Shaft for a 1 kW servo motor built from bought parts; 600 a year. Stations in mm from the housing's rear face, positive toward the pulley.
- Rotor: bore 28, from 27 to 82, bonded on from the rear; air gap 0.7.
- Front bearing 25 × 47 × 12, from 92 to 104. Rear bearing 17 × 35 × 10, from −7 to 3.
- Belt pulley: bore 19, from 112.5 to 136.5, with a 6 × 6 × 18 key centred at 124.5; held by an M6 end screw and washer.
- Brake disc: bore 14, with a 5 × 5 × 12 key centred at −21.
- Encoder: hollow shaft 10, from −79 to −50, with an M3 set screw at −75.5.
- Torque 3.2 N m rated, 9.5 at peak; belt load about 500 N.
- Enclosed and dry, near 90 °C.

The bought parts set most diameters. The design question is the order in which they go on. I put a 31 mm collar between rotor and front bearing. From there the shaft steps down both ways, so the rotor, rear bearing, brake and encoder pass on from the rear, and the front bearing and pulley from the front.

Strength is no problem. At the 19 mm step the belt bends with 500 N × 12 mm, about 9 MPa, and peak torque adds 7 MPa of shear. Plain C45, turned from both ends and blackened, is enough.

The pulley seat ends at 136.2, 0.3 short of the pulley, so the end washer clamps the pulley and not the shaft. The rotor seat is 0.04 under its bore for the adhesive. Two keyways are milled, and a 0.5 mm deep flat keeps the encoder's set screw from raising a burr on its seat.

The model, in build123d:

```python
"""Motor shaft."""

from build123d import *

SLIP = 0.04
PULLEY_AT, PULLEY_W, PULLEY_BORE = 113.5, 22, 19
FLANGE_T = 1
KEYS = {19: (6, 18, 3.5, 2.8), 14: (5, 12, 3, 2.3)}  # DIN 6885 by shaft: width, length, depth in shaft and hub
BELT_MID = PULLEY_AT + PULLEY_W / 2
MOTOR_FACE = 106
MOTOR_L = 106
MOTOR_WALL = 14
STACK_L = 55
ROTOR_BORE = 28
FRONT_BEARING, REAR_BEARING = (25, 47, 12), (17, 35, 10)
SHIELD_T = 12
BRAKE_L = 32
BRAKE_SHAFT = 14
ENCODER_L = 22
ENCODER_SHAFT = 10
ENCODER_PLATE_T = 6
MOTOR_BACK = MOTOR_FACE - MOTOR_L
STACK_END = MOTOR_FACE - MOTOR_WALL - 10
REAR_AT = MOTOR_BACK + 3 - REAR_BEARING[2]
BRAKE_AT = MOTOR_BACK - SHIELD_T
BRAKE_KEY_AT = BRAKE_AT - 9
ENCODER_AT = BRAKE_AT - BRAKE_L - ENCODER_PLATE_T
GRUB_AT = ENCODER_AT - ENCODER_L - 3.5
CENTRE = [(0, 0)]


def stepped(start, *steps, edge=0.5, bore=False):
    """A turned contour as (diameter, station) points: steps of (diameter, end station), with every standing corner chamfered."""
    way, points = -1 if bore else 1, []
    for k, (d, end) in enumerate(steps):
        rises = (max(way * (d - steps[j][0]) / 2, 0) if 0 <= j < len(steps) else edge for j in (k - 1, k + 1))
        first, last = (rise if rise < edge + 0.2 else edge for rise in rises)
        points += [(d - 2 * way * first, start), (d, start + first), (d, end - last), (d - 2 * way * last, end)]
        start = end
    return list(dict.fromkeys((round(d, 4), round(z, 4)) for d, z in points))


MOTOR_SHAFT = stepped(GRUB_AT - 3.5, (ENCODER_SHAFT - 0.02, ENCODER_AT), (BRAKE_SHAFT - 0.02, REAR_AT - 1), (REAR_BEARING[0] + 0.01, MOTOR_BACK + 3), (21, STACK_END - STACK_L),
                      (ROTOR_BORE - SLIP, STACK_END), (31, MOTOR_FACE - MOTOR_WALL), (FRONT_BEARING[0] + 0.01, MOTOR_FACE), (24.5, PULLEY_AT - FLANGE_T),
                      (PULLEY_BORE - 0.02, PULLEY_AT + PULLEY_W + FLANGE_T - 0.3), edge=0.4)


def drilled(places, d, start, end, plane=Plane.XY):
    """Plain holes or threads along a plane's normal, to be taken from a piece."""
    low, high = sorted((start, end))
    return [Solid.make_cylinder(d / 2, high - low, Plane(plane.from_local_coords((x, y, low)), plane.x_dir, plane.z_dir)) for x, y in places]


def section(outside, bore=None):
    """Half the section of a turned piece, from its contours."""
    bore = bore or [(0, outside[0][1]), (0, outside[-1][1])]
    closed = [(0, outside[-1][1])] * (bore[-1][0] == 0)
    with BuildSketch(Plane.XZ) as half:
        Polygon(*[(d / 2, z) for d, z in dict.fromkeys([*outside, *closed, *bore[::-1]])], align=None)
    return half.sketch


def shaft_keyway(d, station):
    width, length, depth, _ = KEYS[d]
    with BuildSketch(Plane.YZ.offset(d / 2 - depth)) as slot:
        with Locations((0, station)):
            SlotOverall(length, width, rotation=90)
    return slot.sketch


with BuildPart() as shaft:
    revolve(section(MOTOR_SHAFT), Axis.Z)
    for d, station in ((PULLEY_BORE, BELT_MID), (BRAKE_SHAFT, BRAKE_KEY_AT)):
        extrude(shaft_keyway(d, station), amount=5, mode=Mode.SUBTRACT)
    with Locations((ENCODER_SHAFT / 2, 0, GRUB_AT)):  # flat for the encoder's set screw
        Box(1, ENCODER_SHAFT, 4, mode=Mode.SUBTRACT)
    add(drilled(CENTRE, 6, MOTOR_SHAFT[-1][1], MOTOR_SHAFT[-1][1] - 15), mode=Mode.SUBTRACT)

result = shaft.part
```
